When the stator of this servo motor slides home, two headers on it must meet two plugs nobody can see. Design what holds those plugs, and keeps the leads off the brake. 12,000 a year.

Datum: the plane in which the plugs' latches catch, z = 0, z rearward, on the shaft axis, mm. The plugs are 12 x 12 at radius 57, 120°, and 7 x 5 at radius 57, 60°. Each has latches in front and ears behind that grip a 2 mm wall, and must float 0.3 each way. The headers' board ends at z = -16; their sockets stand on it round the same centres, 14.6 x 14.6 and 9.6 x 7.6, and reach z = -5.

The housing's floor is at z = 27.6. Tapping screws of 2.9 come through it at radius 57, at 35°, 75° and 145°, reaching 8.6 in. The brake is 92 across, from z = -11.3 to the floor, and its front disc turns at 3,000 rpm.

Six leads pass near radius 64, between 90° and 112°: four of 2.1 and two of 1.4. The housing's wall begins near radius 69. Warm, and live at 600 V.

Plug seats, screw posts, lead clips and a screen are four jobs that one moulding can do. I use flame-retardant PBT with 30% glass: stiff, and safe beside live leads.

A shelf 2 mm thick spans 30 to 150 degrees. The plugs latch into keyed windows in it, each 0.3 mm larger all round, so they float and align themselves. A curved guard at radius 47.5 leaves 1.5 mm to the brake, and 0.3 mm to the larger header's socket, as much as the plugs float. It runs from z = -15, 1 mm off the board, nearly to the floor, and keeps the leads behind it off the turning disc.

Three 7 mm posts stand on the floor and take the push of the plugs. Ribs tie them to the guard, and their roots have 1 mm radii against cracking. Their 2.5 mm pilots are 11 mm deep, for 8.6 mm of screw. Cores from the other side hollow out the rest of each post and keep its wall even.

Six keyholes in the shelf's edge hold the leads. Each entry is 0.2 mm narrower than its lead, which clicks in and stays.

The model, in build123d:

```python
"""Lead carrier. The front of its shelf lies on z = 0, and its posts stand on the housing's floor"""

import math
from build123d import *

HALF = 77.5
STOCK = 0.6  # on the machined faces of the castings
FRONT_L = 35
STACK_AT, STACK_L = FRONT_L, 80
INSULATOR_H = 18
BOARD_T = 2
BOARD_PILOT = 2.5
REAR_AT = STACK_AT + STACK_L
BRAKE_SEAT = 63
PHASE_PLUG = (12, 12, 22)
SENSOR_PLUG = (7, 5, 19)
KEY_CORNER = 1.5
PLUG_FLOAT = 0.3
HEADER_R = 57
PHASE_ANGLE = 120
WAY_ANGLE = 60
CARRIER_T, GUARD_R, SHELF_R, SHELF_AT, CARRIER_ANGLES = 2, 47.5, 67, 151, (30, 150)
CARRIER_ROOT_R = CARRIER_T / 2
POST_D, POST_ANGLES, POST_CORE_D, POST_PILOT, POST_PILOT_DEPTH = 7, (35, 75, 145), 3.4, BOARD_PILOT, 11
PHASE_WIRE = 2.1
BRAKE_WIRE = 1.4
COMB_R, COMB_ANGLE, COMB_PITCH, COMB_WIRES = 64, 91, 4, 4 * [PHASE_WIRE] + 2 * [BRAKE_WIRE]  # each lead clicks into a keyhole
BRAKE_BACK_AT = REAR_AT + BRAKE_SEAT
FLOOR_AT = BRAKE_BACK_AT + STOCK
BOARD_AT = REAR_AT + INSULATOR_H
HEADER_AT = BOARD_AT + BOARD_T


def turned(point, degrees):
    c, s = math.cos(math.radians(degrees)), math.sin(math.radians(degrees))
    return (point[0] * c - point[1] * s, point[0] * s + point[1] * c, *point[2:])


POSTS = [turned((HEADER_R, 0), a) for a in POST_ANGLES]


def outline(corners, plane=Plane.XY):
    """A polygon with its corners rounded."""
    with BuildSketch() as sketch:
        Polygon(*[c[:2] for c in corners], align=None)
        for x, y, *radius in corners:
            if radius:
                fillet(sketch.vertices().sort_by_distance((x, y, 0))[0], radius[0])
    return plane * sketch.sketch


def half_section(*corners):
    """A profile in (radius, z), to be revolved about Z."""
    return outline(corners, Plane.XZ)


def discs(places, diameter, z=0):
    with BuildSketch(Plane.XY.offset(z)) as sketch:
        with Locations(*places):
            Circle(diameter / 2)
    return sketch.sketch


def keyed(width, depth, grow=0, z=0):
    """A plug's section: one corner is cut off, so that it fits one way only."""
    x, y = width / 2 + grow, depth / 2 + grow
    return outline([(x, y - KEY_CORNER), (x - KEY_CORNER, y), (-x, y), (-x, -y), (x, -y)], Plane.XY.offset(z))


def post_roots(carrier):
    """The edges in which posts and ribs meet the shelf."""
    at_a_post = lambda p: abs(p.Z - CARRIER_T) < 0.01 and any(math.dist((p.X, p.Y), post) < POST_D for post in POSTS)
    return carrier.edges().filter_by(lambda edge: at_a_post(edge @ 0) and at_a_post(edge @ 1))


front, foot, (start, end) = HEADER_AT + 1 - SHELF_AT, FLOOR_AT - SHELF_AT, CARRIER_ANGLES
guard, lean = GUARD_R + CARRIER_T, 0.3
with BuildPart() as carrier:
    revolve(half_section((GUARD_R + lean, front), (guard - lean, front), (guard, 0, 0.8), (SHELF_R, 0), (SHELF_R, CARRIER_T), (guard, CARRIER_T, 0.8),
                         (guard - lean, foot - 2), (GUARD_R + lean, foot - 2), (GUARD_R, 0)), Axis.Z)
    sector = outline([(0, 0), turned((2 * HALF, 0), start), (0, 2 * HALF), turned((2 * HALF, 0), end)])
    extrude(sector, foot, both=True, taper=0.6, mode=Mode.INTERSECT)
    extrude(discs(POSTS, POST_D), foot, dir=(0, 0, 1), taper=0.8)
    with BuildSketch():
        for angle in POST_ANGLES:
            with Locations(turned(((guard + HEADER_R) / 2 - 1, 0), angle)):
                Rectangle(HEADER_R - guard, CARRIER_T, rotation=angle)
    extrude(amount=foot - 4, taper=0.6)
    fillet(post_roots(carrier.part), CARRIER_ROOT_R)
    extrude(discs(POSTS, POST_CORE_D), foot - POST_PILOT_DEPTH, dir=(0, 0, 1), taper=1, mode=Mode.SUBTRACT)
    extrude(discs(POSTS, POST_PILOT, foot), POST_PILOT_DEPTH, dir=(0, 0, -1), taper=0.6, mode=Mode.SUBTRACT)
    with BuildSketch():
        for (width, depth, _), angle in ((PHASE_PLUG, PHASE_ANGLE), (SENSOR_PLUG, WAY_ANGLE)):
            with Locations(Rot(0, 0, angle - 90) * Pos(0, HEADER_R)):
                add(keyed(width, depth, PLUG_FLOAT))
        for k, wire in enumerate(COMB_WIRES):
            with Locations(Rot(0, 0, COMB_ANGLE + k * COMB_PITCH) * Pos(COMB_R, 0)):
                Circle(wire / 2 + 0.1)
                Rectangle(SHELF_R - GUARD_R, wire - 0.2, align=(Align.MIN, Align.CENTER))
    extrude(amount=CARRIER_T, mode=Mode.SUBTRACT)

result = carrier.part
```
